- Side rail of a six-wheel robot chassis, and housing of its gear train. 200 a year.
- Datum: x from the centre axle, y up from the shaft line, z outward from the inner face.
- Axles at x = 0, ±215.9: 28.575 mm bearings in both walls, flanges (31.1) outside; inner ones slide, outer ones are pressed.
- Gear shafts at x = ±40.64, ±81.28, ±107.95, ±175.26: 22.225 mm bearings, plain inside, flanged (24.6) outside, push fits.
- Outer flanges seat at z = 38.1; those of the inner axle bearings reach in to z = 0.2.
- Motors on the inner face at x = ±134.62: 22.2 mm bush with 25.4 x 0.8 flange; 10-32 screws at y = ±25.4, driven from outside.
- Crossmember bolts, 1/4-20, right through at x = ±247.65, y = ±31.5.
- Deck on top, 1/4-20 bolts; encoders at the axles.
- Gears up to 65.1 x 12.3 mm go in by hand.
- Load 888 N, spread; dry use.

Frame and housing in one suggests a box section: extruded 6061-T6, 76.2 x 38.1 x 3.175 mm. Its 69.85 mm inside height clears the largest gear by 2.4 mm above and below. Carried at the end axles alone, the load bends it with 888 x 432 / 8 = 48 N m, under 10 MPa.

It is sawn, then both walls are bored in one set-up so that opposite seats align. Seats are 22.24 mm for the push fits, 28.59 for the sliding axle bearings and 28.56 for the pressed ones. Tapped 10-32 holes at y = ±15 take screws that lap the small flanges; the wall gives them four threads. Spot faces of 31.6 x 0.4 mm leave the inner axle flanges 0.2 mm of float, so that no bearing is pinched. Recesses of 26 x 1.3 mm sink the bush flanges, and 9.5 mm holes opposite the motor screws admit the driver.

Windows of 66.7 x 22.6 mm, top and bottom, pass the gears and the fingers that hold them. Beside them are groups of four holes. The deck's bolts and nuts go only in the inboard hole of each upper group, at z = 12.7, five in all; at x = 0 and ±209.6 the other three lie over an axle's gear and stay empty. A third pair of crossmember holes lies at x = 0; it stays empty, since a bolt right through would foul the axle's gear. Powder coating comes last, with the seats and the tapped holes masked.

The deck closes the upper windows, but a finger could still reach the turning gears through the lower windows, the tube's ends and the 22.24 mm bores opposite the motors. A cover and two plugs are therefore asked of the chassis's designer, and the rail is not driven without them. The cover is a strip of 2 mm aluminium, 36 mm wide, along the underside and turned up over both ends to y = 37. It goes on after the deck, with closed-end 1/4 in. blind rivets in the inboard hole of each lower group, five in all; they clear the gears as the deck's nuts do, and drop no mandrel heads among them. A pull of 10 N at the top of an end moves it 2.4 mm. With 1 mm sheet, riveted only in the 5 mm holes at x = ±92.1 and ±117.5, the same pull would draw the strip over 20 mm off the tube's corner. The plugs are hollow ones for a 7/8 in. hole, pressed into the bores once the gears are greased; the motor's shaft ends 5.1 mm below the outer face.

The part in CadQuery (millimetres):

```python
"""Gearbox tube."""

import cadquery as cq

TUBE_L, TUBE_H, TUBE_W, WALL, TUBE_CORNER = 508, 76.2, 38.1, 3.175, 0.4  # 3 x 1.5 x 1/8 in. tube
ROD_X = TUBE_L / 2 - 6.35
ROD_Y = 31.5
ROD_HOLE = 6.6
TOP_PITCH = 104.8  # windows and hole groups take turns along the top and the bottom
WINDOW_L, WINDOW_W, WINDOW_R = 66.7, 22.6, 6.35
GROUP_LONG, GROUP_LONG_D, GROUP_CROSS, GROUP_CROSS_D = 25.4, 5, 12.7, 6.6  # once coated, the pair across still passes a deck's 1/4-20 bolt or, below, a cover's 1/4 in. rivet
ENCODER_HOLES, ENCODER_HOLE_D = (10, 37.2), 2.3
LEAD_IN = 0.3
UNF_10 = (4.826, 0.794)
CLEAR_10 = 5.1
TAP_DRILL_10 = 4
PINION, IDLER, GEAR = 14, 28, 50  # teeth
INCH_MODULE = 25.4 / 20
STAGE, IDLE = INCH_MODULE * (PINION + GEAR) / 2, INCH_MODULE * (PINION + IDLER) / 2
INNER_CLUSTER_X = STAGE
SMALL_IDLER_X = INNER_CLUSTER_X + STAGE
LARGE_IDLER_X = SMALL_IDLER_X + IDLE
MOTOR_X = LARGE_IDLER_X + IDLE
OUTER_CLUSTER_X = MOTOR_X + STAGE
AXLE_X = OUTER_CLUSTER_X + STAGE


def both_ways(*stations):
    return sorted(way * x for x in stations for way in (-1, 1))


AXLE_XS = [-AXLE_X, 0, AXLE_X]  # in one line: the centre axle is not dropped
MOTOR_XS = both_ways(MOTOR_X)
GEAR_SHAFT_XS = both_ways(INNER_CLUSTER_X, SMALL_IDLER_X, LARGE_IDLER_X, OUTER_CLUSTER_X)
ROD_HOLE_XYS = [(x, y) for x in (-ROD_X, 0, ROD_X) for y in (-ROD_Y, ROD_Y)]
WINDOW_XS = both_ways(TOP_PITCH / 2, 1.5 * TOP_PITCH)
GROUP_XS = [k * TOP_PITCH for k in range(-2, 3)]
R6_SEAT, R8_SEAT, R8_PRESS_SEAT = 22.24, 28.59, 28.56  # H7 push fits; only the FR8 on the wheel's side is pressed into its wall
SPOT_FACE_D, SPOT_FACE = 31.6, 0.4  # under the flange of each inner FR8
KEEPER_Y = 15  # a button screw above and below each FR6 laps its flange; the wall gives it four threads, and it bears no tooth force
MOTOR_SCREW_Y = 25.4
RECESS_D, RECESS = 26, 1.3  # takes the bush's flange
DRIVER_HOLE_D = 9.5  # through the outer wall, to reach the motor screws


def rounded_bar(height, width):
    return cq.Workplane("XY", origin=(0, 0, TUBE_W / 2)).box(TUBE_L, height, width).edges("|X").fillet(TUBE_CORNER)


tube = rounded_bar(TUBE_H, TUBE_W).cut(rounded_bar(TUBE_H - 2 * WALL, TUBE_W - 2 * WALL))

axles = [(x, 0) for x in AXLE_XS]
motors = [(x, 0) for x in MOTOR_XS]
shafts = [(x, 0) for x in GEAR_SHAFT_XS + MOTOR_XS]
encoder_holes = [(x + i * ENCODER_HOLES[0] / 2, j * ENCODER_HOLES[1] / 2) for x in AXLE_XS for i in (-1, 1) for j in (-1, 1)]
keepers = [(x, y) for x in GEAR_SHAFT_XS for y in (-KEEPER_Y, KEEPER_Y)]
motor_screws = [(x, y) for x in MOTOR_XS for y in (-MOTOR_SCREW_Y, MOTOR_SCREW_Y)]

# inner wall
for points, d, depth in (
    (axles, R8_SEAT, WALL),
    (encoder_holes, ENCODER_HOLE_D, WALL),
    (shafts, R6_SEAT, WALL),
    (motor_screws, CLEAR_10, WALL),
    (keepers, TAP_DRILL_10, WALL),
    (axles, SPOT_FACE_D, SPOT_FACE),
    (motors, RECESS_D, RECESS),
):
    tube = tube.cut(cq.Workplane("XY").pushPoints(points).circle(d / 2).extrude(depth))

# outer wall; the motors' seats are bored through it, and their meshes greased there
for points, d in (
    (axles, R8_PRESS_SEAT),
    (shafts, R6_SEAT),
    (motor_screws, DRIVER_HOLE_D),
    (keepers, UNF_10[0]),
):
    tube = tube.cut(cq.Workplane("XY", origin=(0, 0, TUBE_W)).pushPoints(points).circle(d / 2).extrude(-WALL))

tube = (
    tube.edges("%CIRCLE")
    .filter(lambda e: round(2 * e.radius(), 2) in (R6_SEAT, R8_SEAT, R8_PRESS_SEAT))
    .filter(lambda e: round(e.Center().z, 2) in (0, SPOT_FACE, RECESS, TUBE_W))
    .chamfer(LEAD_IN)
)

tube = tube.cut(cq.Workplane("XY").pushPoints(ROD_HOLE_XYS).circle(ROD_HOLE / 2).extrude(TUBE_W))

# top and bottom
side = cq.Workplane("XZ", origin=(0, 0, TUBE_W / 2))
windows = (
    side.pushPoints([(x, 0) for x in WINDOW_XS])
    .rect(WINDOW_L, WINDOW_W)
    .extrude(TUBE_H / 2, both=True)
    .edges("|Y")
    .fillet(WINDOW_R)
)
tube = tube.cut(windows)
group_long = [(x + way * GROUP_LONG / 2, 0) for x in GROUP_XS for way in (-1, 1)]
group_cross = [(x, way * GROUP_CROSS / 2) for x in GROUP_XS for way in (-1, 1)]
for points, d in ((group_long, GROUP_LONG_D), (group_cross, GROUP_CROSS_D)):
    holes = (
        cq.Workplane("XZ", origin=(0, 0, TUBE_W / 2))
        .pushPoints(points)
        .circle(d / 2)
        .extrude(TUBE_H / 2, both=True)
    )
    tube = tube.cut(holes)

result = tube
```
